Background: a tracked firefighting robot rolls on double-tyred wheels inside its rubber tracks. It also needs weight low down, so that its water jet doesn't push it back.
- Two rubber tyres, 120 mm across and 18 wide, filling 24 to 42 mm each side of the wheel's middle plane. They are cured onto the wheel and pushed sideways by the track.
- Track guide horns run between them, within 22 mm of the middle plane and down to 42 mm radius.
- Two 6204 bearings (47 mm outside, 14 wide), inner faces 18 mm from the middle plane. The wheel turns on a fixed axle.
- A press-in cap, 47.01 mm spigot, enters 7 mm from the outer face.
- Radial load up to 1.5 kN; wet and gritty.
- At least 2 kg without tyres.
- 2,000 a year.

The minimum mass settles the material. This shape holds about 303 cm³: 2.4 kg in steel, but only 0.8 kg in aluminium. I turn it from S355 bar.

Two solid rims of 108 mm carry the tyres and leave 6 mm of rubber. Each has a groove 10 mm wide and 3.5 mm deep. Rubber cured into it bears on the lips, so side thrust doesn't rest on the bond alone.

Between the rims the hub drops to 58 mm diameter. The horns keep 2 mm at each side and 13 mm below their tips.

The outer bearing rings turn under the load, so they need a tight seat: 46.98 mm for a 47 mm ring. A 41 mm bore between the seats leaves 3 mm shoulders at 18 mm from the middle plane. The seats run on to the outer faces with a 0.8 mm lead-in, and the cap presses into the same bore, 0.03 mm tight. Only one bore size therefore has to be held at each end.

The model, in build123d:

```python
"""Wheel."""

from build123d import *

PRESS = 0.02
WHEEL_SEAT = 47 - PRESS
RIM_D = 108
RIM_IN = 24
RIM_OUT = 42
WHEEL_WEB = 18
TYRE_GROOVE = [(RIM_D, RIM_IN + 4), (101, RIM_IN + 4), (101, RIM_OUT - 4), (RIM_D, RIM_OUT - 4)]
RIM = [(58, RIM_IN), (RIM_D, RIM_IN), *TYRE_GROOVE, (RIM_D, RIM_OUT)]
WHEEL = [(WHEEL_SEAT, -RIM_OUT, 0.8), *((d, -z) for d, z in RIM[::-1]), *RIM, (WHEEL_SEAT, RIM_OUT, 0.8), (WHEEL_SEAT, WHEEL_WEB), (41, WHEEL_WEB), (41, -WHEEL_WEB), (WHEEL_SEAT, -WHEEL_WEB)]


def chamfered(corners):
    """A turned piece's corners as points (radius, z), each chamfer as two."""
    points, out = [Vector(c[0] / 2, c[1]) for c in corners], []
    for k, (corner, point) in enumerate(zip(corners, points)):
        near = (points[k - 1], points[(k + 1) % len(points)])
        out += [point + (other - point).normalized() * corner[2] for other in near] if len(corner) > 2 else [point]
    return [(p.X, p.Y) for p in out]


def half_section(corners):
    with BuildSketch(Plane.XZ) as section:
        Polygon(*chamfered(corners), align=None)
    return section.sketch


corners = WHEEL

with BuildPart() as part:
    revolve(half_section(corners), Axis.Z)

result = part.part
```
